- Closes the battery opening in a robot's flank, and carries two straps that hold the 4.9 kg battery. Datum: floor, midway between the wheels; x along the flank.
- The opening runs from x = −90 to 90 and up to z = 186; it has no lower edge. The skin ends at z = 27.
- M4 threads in the frame behind the skin: x = ±104, z = 95 and 180.
- The straps' flanges stand against the inside, with M4 nuts at x = −66 and 54, z = 128 and 142.
- Wheels of 100 mm stand outboard at x = ±153, z = 50. The door must come straight out between them.
- Braking sideways at 2.9 m/s² presses the battery's handle against the door with 14 N.
- Wiped with alcohol. 20 a year.

The door has to cover a 180 mm opening, yet leave through the 206 mm between the wheels. A flat plate does both if it is narrow below and wide above.

Up to z = 64 it is 198 mm wide. That laps the opening by 9 mm and passes the wheels with 4 mm each side. From there it widens to 222 mm at z = 88, where the wheels curve away, so that its ears reach the frame's threads. The top, at z = 195, laps the opening by 9 mm.

It is cut by laser from 1.5 mm stainless 304, which needs no paint under alcohol, and has no bends. Four holes take the frame's screws and four the straps', so strap and door come away together. All are 5 mm for M4, and the corners are rounded by 4 mm for bare hands.

CAD program (FreeCAD, mm):

```python
"""Battery door. Covers the doorway in the far flank and carries the battery's straps; it is narrower below, to pass between the wheels."""

import FreeCAD as App
import Part
from FreeCAD import Vector

CLEAR = {2.5: 2.9, 3: 3.4, 4: 4.5, 5: 5.5, 12: 12.3, 22: 22.3}
TUB_W = 230
TUB_T = 1.5
FRONT_X = -210
TUB_Z0 = 27
BASE_Z = 24
BASE_T = 4
FLOOR_Z = BASE_Z + BASE_T
PROFILE = 20
POST_X = (FRONT_X + TUB_T + PROFILE / 2, -104, 104)
MID_X = -6  # midway between the two straps
SHEET_T = 2
STRAP_X = (MID_X - 60, MID_X + 60)
STRAP_SCREW_Z = (98, 112)
BATTERY_Z = FLOOR_Z + SHEET_T
DOORWAY, DOORWAY_TOP, DOOR_LAP, DOOR_EAR, DOOR_SCREW_Z = 180, 186, 9, 7, (95, 180)
Y = Vector(0, 1, 0)
STRAP_HOLES = [(x, BATTERY_Z + z) for x in STRAP_X for z in STRAP_SCREW_Z]
DOOR_HOLES = [(x, z) for x in POST_X[1:] for z in DOOR_SCREW_Z]

foot, ear, top, knee = DOORWAY / 2 + DOOR_LAP, POST_X[2] + DOOR_EAR, DOORWAY_TOP + DOOR_LAP, DOOR_SCREW_Z[0] - DOOR_EAR
half = [(foot, TUB_Z0), (foot, knee - 2 * (ear - foot)), (ear, knee), (ear, top)]
points = [Vector(x, TUB_W / 2, z) for x, z in half + [(-x, z) for x, z in half[::-1]]]
outline = Part.makePolygon(points + points[:1])
door = Part.Face(outline).extrude(Y * TUB_T)
door = door.makeFillet(4, [e for e in door.Edges if e.BoundBox.YLength > TUB_T / 2])
holes = [
    Part.makeCylinder(CLEAR[4] / 2 + 0.25, TUB_T + 2, Vector(x, TUB_W / 2 - 1, z), Y)
    for x, z in DOOR_HOLES + STRAP_HOLES
]
door = door.cut(holes)

result = door
Part.show(result)
```
